- Needed: 500,000 a year, single use, to cover a 96-well culture plate. Users must see through it.
- Datum: centre of the plate's top plane, z = 0 (column 1 left).
- Plate rim: 122.5 × 80.5 mm outside, 1 wide; corners R0.9 left, R6.4 right. The wall below widens by 1° to a shoulder at z = −8.15; leave the side below that free for grippers.
- Well rims: 8 mm outside, tops at z = 0, 12 × 8 centred at 9 mm pitch.
- Plate on top: flange 127.76 × 85.48 outside, 124.8 × 82.5 inside. Eight centring toes, 123.1 × 81.1 apart, at x = ±45 and y = ±27, with 1.2 mm of headroom between them. Load 8.5 N, to bypass the wells.
- Lifts with under 0.3 N; can't seat reversed.
- Passes gas, keeps dust out and each well's condensate apart.
- Stays inside the flange outline and below z = 5.6. −80 to 60 °C, humid.

With a 0.3 N lift limit, the lid can't clip on. It rests by its own weight, 18 g or 0.18 N. Clear polystyrene, injection moulded, gives a see-through top 1.2 mm thick.

- **Fit:** eight ribs inside the skirt leave 0.25 mm a side at the rim, and air passes between them. Their heads form pads that rest on the rim and carry the stack's load past the wells. Each pad ends in a ramp.
- **Skirt:** reaches 6.5 mm down, clear of the shoulder. Outer corners of R2 and R8.5 follow the plate's, so a reversed lid catches on its square corners.
- **Rings:** one per well, 8.4 mm inside and 0.5 mm high. They hold drops apart and stay 0.3 mm above the well rims for air.
- **Top:** a border 122.8 × 80.8 mm and 1 mm high sits inside the next plate's toes, while its flange stands on the flat edge outside.

The long skirts also carry a low, steeper land.

The part in build123d (millimetres):

```python
"""Lid. Here z = 0 is the foot of the skirt; the plate's top plane, the brief's datum, lies at z = SEAT_Z = 6.5."""

from math import radians, tan
from build123d import *

WALL = 1.2
DRAFT = 1
EDGE_R, STEP_R = 0.3, 0.2  # blends of the top's outer edge and the ceiling, and of the border; the roots of rings and ribs stay sharp
PLATE_H = 14.35
SHOULDER_Z = 6.2
UPPER_L, UPPER_W = 122.8, 80.8
UPPER_R = (1, 6.5)  # corners at column 1 and at column 12: they key the lid
TOP_INSET = (PLATE_H - SHOULDER_Z) * tan(radians(DRAFT))
TOP_W = UPPER_W - 2 * TOP_INSET
INSIDE_R = 0.6  # least corner radius of a pocket's outline
RIM_DRAFT = 5
COLUMNS, ROWS, PITCH = 12, 8, 9
LID_L, LID_W, LID_H, LID_DRAFT = 127, 85, 8.5, 2
LID_R = (2, 8.5)
CEILING_Z, SEAT_Z = LID_H - WALL, 6.5
RING_ID, RING_OD, RING_H, RING_DRAFT = 8.4, 9.5, 0.5, 5  # they hang over the gutters, 0.3 above the well rims for air
BORDER_T, BORDER_H, BORDER_BREAK = 1.1, 1, 9
LAND_L, LAND_H, LAND_DRAFT = 96, 4, 0.6  # steeper land low on each long skirt
SPACER_X, SPACER_Y, SPACER_T = 52, 29, 0.9
SPACER_LEAD, LID_PLAY = 1.5, 0.25
PAD_REACH, PAD_RAMP = 4.2, 2
SINK = 0.3  # how far a rib reaches into the wall that carries it


def lean(height, angle=DRAFT):
    return height * tan(radians(angle))


def outline(length, width, radii, z, inset=0):
    """A level rectangle with one corner radius at its left end and another at its right."""
    with BuildSketch(Plane.XY.offset(z)) as shape:
        Rectangle(length - 2 * inset, width - 2 * inset)
        for end, radius in zip((0, -1), radii):
            fillet(shape.vertices().group_by(Axis.X)[end], max(radius - inset, INSIDE_R))
    return shape.sketch


def hanging(sketch, depth, angle):
    """A level sketch drawn downward with draft."""
    with BuildPart() as body:
        extrude(sketch, depth, taper=angle)
        mirror(about=Plane(sketch.faces()[0]), mode=Mode.REPLACE)
    return body.part


def well_places():
    return GridLocations(PITCH, PITCH, COLUMNS, ROWS)


def wall_places(length, width, x, y):
    """Two places on each side of a rectangle, at +-x and +-y, each turned so that its own Y points inward."""
    sides = ((0, x, width), (90, y, length), (180, x, width), (270, y, length))
    return Locations(*[Rot(Z=angle) * Pos(way * along, -across / 2) for angle, along, across in sides for way in (-1, 1)])


def level(builder, z):
    """The flat face at this height."""
    return builder.faces().filter_by(Plane.XY).filter_by_position(Axis.Z, z - 0.01, z + 0.01)[0]


def turned(*profile):
    """A ring or plug about Z, from its (radius, z) corners."""
    with BuildPart() as body:
        with BuildSketch(Plane.XZ):
            Polygon(*profile, align=None)
        revolve(axis=Axis.Z)
    return body.part


def spacer():
    """A rib on the inside of the skirt (y = 0) with a lead-in at its foot and a ramped resting pad at its head."""
    face = (LID_W - TOP_W) / 2 - WALL - LID_PLAY
    with BuildPart() as rib:
        with BuildSketch(Plane.YZ):
            Polygon((-SINK, 0), (0, 0), (face - lean(SEAT_Z - SPACER_LEAD, LID_DRAFT), SPACER_LEAD), (face, SEAT_Z),
                    (PAD_REACH, SEAT_Z), (PAD_REACH + PAD_RAMP, CEILING_Z), (-SINK, CEILING_Z), align=None)
        extrude(amount=SPACER_T / 2, both=True)
        draft(rib.faces().filter_by(Axis.X), Plane.XY, -DRAFT)
    return rib.part


skirt = (LID_L, LID_W, LID_R)
border = (UPPER_L, UPPER_W, UPPER_R)
with BuildPart() as lid:
    # Top and skirt
    extrude(outline(*skirt, 0), LID_H, taper=LID_DRAFT)
    fillet(level(lid, LID_H).edges(), EDGE_R)
    extrude(outline(*skirt, 0, WALL), CEILING_Z, taper=LID_DRAFT, mode=Mode.SUBTRACT)
    fillet(level(lid, CEILING_Z).edges(), EDGE_R)

    # Stacking border, broken in the middle of each side; it has the outline of the plate's rim, so the same toes locate on it
    extrude(outline(*border, LID_H), BORDER_H, taper=RIM_DRAFT)
    top = LID_H + BORDER_H
    add(hanging(outline(*border, top, BORDER_T), BORDER_H, RIM_DRAFT), mode=Mode.SUBTRACT)
    fillet(level(lid, top).edges(), STEP_R)
    for length, width in ((LID_L, BORDER_BREAK), (BORDER_BREAK, LID_W)):
        with BuildSketch(Plane.XY.offset(top), mode=Mode.PRIVATE) as gap:
            Rectangle(length, width)
        add(hanging(gap.sketch, BORDER_H, RIM_DRAFT), mode=Mode.SUBTRACT)

    # Lands on the long skirts
    with BuildSketch(Plane.YZ):
        edge = LID_W / 2
        Polygon((edge - SINK, 0), (edge, 0), (edge - lean(LAND_H, LAND_DRAFT), LAND_H), (edge - SINK, LAND_H), align=None)
        mirror(about=Plane.YZ)
    extrude(amount=LAND_L / 2, both=True)

    # Condensation rings, one over each well; neighbours share a wall
    inner, outer, slope = RING_ID / 2, RING_OD / 2, lean(RING_H, RING_DRAFT)
    ring = turned((inner, CEILING_Z), (inner + slope, CEILING_Z - RING_H), (outer - slope, CEILING_Z - RING_H), (outer, CEILING_Z))
    with well_places():
        add(ring)

    # Two spacers on each side
    rib = spacer()
    with wall_places(LID_L - 2 * WALL, LID_W - 2 * WALL, SPACER_X, SPACER_Y):
        add(rib)

result = lid.part
```
